- Braces an upright steel block that holds a shock absorber at the end of a robot's track. Two gussets share each block, one on each side of the absorber.
- Datum: the block's rear face and the top of the beam on which it stands.
- Block: 130 mm wide, 187 mm high, welded to the beam.
- Absorber axis: 132 mm above the beam, in the middle of the block. Its 64 mm body runs 193 mm out behind the block, with a 76 mm ring nut against the rear face.
- The track's end plate stands 208 mm behind the block.
- Load: in a full-speed impact the absorber pushes the block backward with 45 kN on average, half of it for each gusset.
- 240 a year.

Each gusset takes 22.5 kN at 132 mm above the beam. A flat triangle in the line of the push does this with the least steel, so it is laser-cut from 12.7 mm mild steel plate and welded to block and beam.

The foot is 198 mm long, which uses the room behind the block and stops 10 mm short of the end plate. The height of 162 mm takes the brace 30 mm past the absorber's axis. The slope between them follows the falling bending moment. The worst section is about 90 mm up, where the plate is 105 mm long: 22.5 kN x 42 mm on 23,000 mm³ gives 41 MPa.

The two thin corners end in 15 mm blunt edges, which leaves metal for the weld. The plate is flat, so it takes little room beside the ring nut.

The model, in build123d:

```python
"""Stop gusset, drawn lying on its side: x runs back from the block's rear face, y up from the top of the beam."""

from build123d import *

PLATE = 12.7
HEAVY = 19.05
SLAB = 31.75
TRACK_END = 4050
FOOT_Z = 16
CROSS = (203.2, 50.8, 9.525)
BEAM = (254, 152.4, 9.525)
CROSS_Z = FOOT_Z + HEAVY
BEAM_Z = CROSS_Z + CROSS[1]
BEAM_TOP = BEAM_Z + BEAM[1]
STOP_X = 3810
STOP_Z = 370


def outline(points, r=0, plane=Plane.XY):
    turning = sum(a[0] * b[1] - a[1] * b[0] for a, b in zip(points, points[1:] + points[:1]))
    with BuildSketch(plane) as shape:
        Polygon(*(points if turning > 0 else points[::-1]), align=None)
        if r:
            fillet(shape.vertices(), r)
    return shape.sketch


length, height = TRACK_END - STOP_X - SLAB - 10, STOP_Z + 30 - BEAM_TOP
with BuildPart() as gusset:
    extrude(outline([(0, 0), (length, 0), (length, 15), (15, height), (0, height)]), PLATE)

result = gusset.part
```
